Air cylinders leave the factory with both ports closed, so that no dirt gets in before the hoses go on.

- Port: G1/8 female thread, 8 mm deep, crests about 8.8 mm across. Below it the hole is 8.8 mm across, to 10 mm depth. The mouth is countersunk to 10.8 mm.
- It sits in a flat strip 33 mm wide, 8 mm from the end of the body.
- Pushed in by hand, without turning; pulled out with two fingers, without a tool.
- It must stay in during transport and leave no scraps in the thread.
- There is no pressure.
- Used once, then thrown away; 40,000 a year.

Soft LDPE bends over a thread without tearing, and moulding makes plug and handle in one shot.

The stem is 6.8 mm across, clear of the thread, and reaches 8.8 mm into the port. Two thin fins do the holding. They are 9.4 mm across and 0.4 mm thick, so they fold over the 8.8 mm crests on the way in and fold back on the way out. A blind hole from the tip leaves the stem a 1.2 mm wall there, which keeps the section even, and a 1 mm floor closes it.

A 16.5 mm flange covers the countersink and stops the plug. It passes the end of the body by 0.25 mm, which does no harm in transport.

The tab reaches 24 mm from the centre. Its window leaves two straps that bend up easily, and a rounded bar, 2 mm thick, gives the fingers a hold. Two slides in the mould form the stem and fins.

The model, in FreeCAD:

```python
"""Port plug. Shipping plug, lying on its flange with the pull tab along +x."""

import math
import FreeCAD as App
import Part
from FreeCAD import Vector

EDGE = 0.3
PLUG_FLANGE_D, PLUG_FLANGE_T = 16.5, 1.2
PLUG_STEM_D, PLUG_HOLE_D, PLUG_H = 6.8, 4.4, 10
PLUG_FIN_D, PLUG_FIN_T = 9.4, 0.4  # thin fins that fold over the crests of a G1/8 thread
PLUG_FIN_RAMP = 0.1
PLUG_FINS_AT = (4.5, 7.5)
TAB_W, TAB_L, TAB_T = 12, 24, 1
TAB_WINDOW = 7
GRIP_W, GRIP_L, GRIP_T = 13, 3, 2
GRIP_CORNER_R, GRIP_EDGE_R = 1.3, 0.9
DRAFT = 1


def grip_outline(z):
    """The rounded outline of the grip at height z, drawn in by the draft."""
    inset = z * math.tan(math.radians(DRAFT))
    dx = GRIP_L / 2 - GRIP_CORNER_R
    dy = GRIP_W / 2 - GRIP_CORNER_R
    x = TAB_L - GRIP_L / 2
    corners = [(x + dx, dy, 0), (x - dx, dy, 90), (x - dx, -dy, 180), (x + dx, -dy, 270)]
    arcs = [
        Part.makeCircle(GRIP_CORNER_R - inset, Vector(cx, cy, z), Vector(0, 0, 1), a, a + 90)
        for cx, cy, a in corners
    ]
    edges = []
    for arc, following in zip(arcs, arcs[1:] + arcs[:1]):
        edges += [arc, Part.makeLine(arc.Vertexes[-1].Point, following.Vertexes[0].Point)]
    return Part.Wire(edges)


# Pull tab: two straps and the grip
strap_w = (TAB_W - TAB_WINDOW) / 2
straps = [
    Part.makeBox(TAB_L - GRIP_L / 2, strap_w, TAB_T, Vector(0, y, 0))
    for y in (-TAB_W / 2, TAB_WINDOW / 2)
]
grip = Part.makeLoft([grip_outline(0), grip_outline(GRIP_T)], True, True)
grip = grip.makeFillet(GRIP_EDGE_R, [e for e in grip.Edges if e.CenterOfMass.z > GRIP_T - 0.01])

# Flange, stem, fins and hole in one half section of (radius, height) points
r = PLUG_STEM_D / 2
flange_top_r = PLUG_FLANGE_D / 2 - PLUG_FLANGE_T * math.tan(math.radians(DRAFT))
floor = PLUG_HOLE_D / 2 - (PLUG_H - TAB_T) * math.tan(math.radians(DRAFT))
points = [(r, PLUG_FLANGE_T + EDGE)]
for z in PLUG_FINS_AT:
    points += [
        (r, z),
        (PLUG_FIN_D / 2, z),
        (PLUG_FIN_D / 2, z + PLUG_FIN_T),
        (r, z + PLUG_FIN_T + PLUG_FIN_RAMP),
    ]
points += [
    (r, PLUG_H - EDGE),
    (r - EDGE, PLUG_H),
    (PLUG_HOLE_D / 2, PLUG_H),
    (floor, TAB_T),
    (0, TAB_T),
    (0, 0),
    (PLUG_FLANGE_D / 2, 0),
    (flange_top_r, PLUG_FLANGE_T),
    (r + EDGE, PLUG_FLANGE_T),
]
outline = Part.makePolygon([Vector(x, 0, z) for x, z in points])
mid = EDGE * (1 - math.sqrt(0.5))
root = Part.Arc(
    Vector(r + EDGE, 0, PLUG_FLANGE_T),
    Vector(r + mid, 0, PLUG_FLANGE_T + mid),
    Vector(r, 0, PLUG_FLANGE_T + EDGE),
).toShape()
section = Part.Face(Part.Wire(outline.Edges + [root]))
plug = section.revolve(Vector(0, 0, 0), Vector(0, 0, 1), 360)

result = plug.multiFuse(straps + [grip]).removeSplitter()
Part.show(result)
```
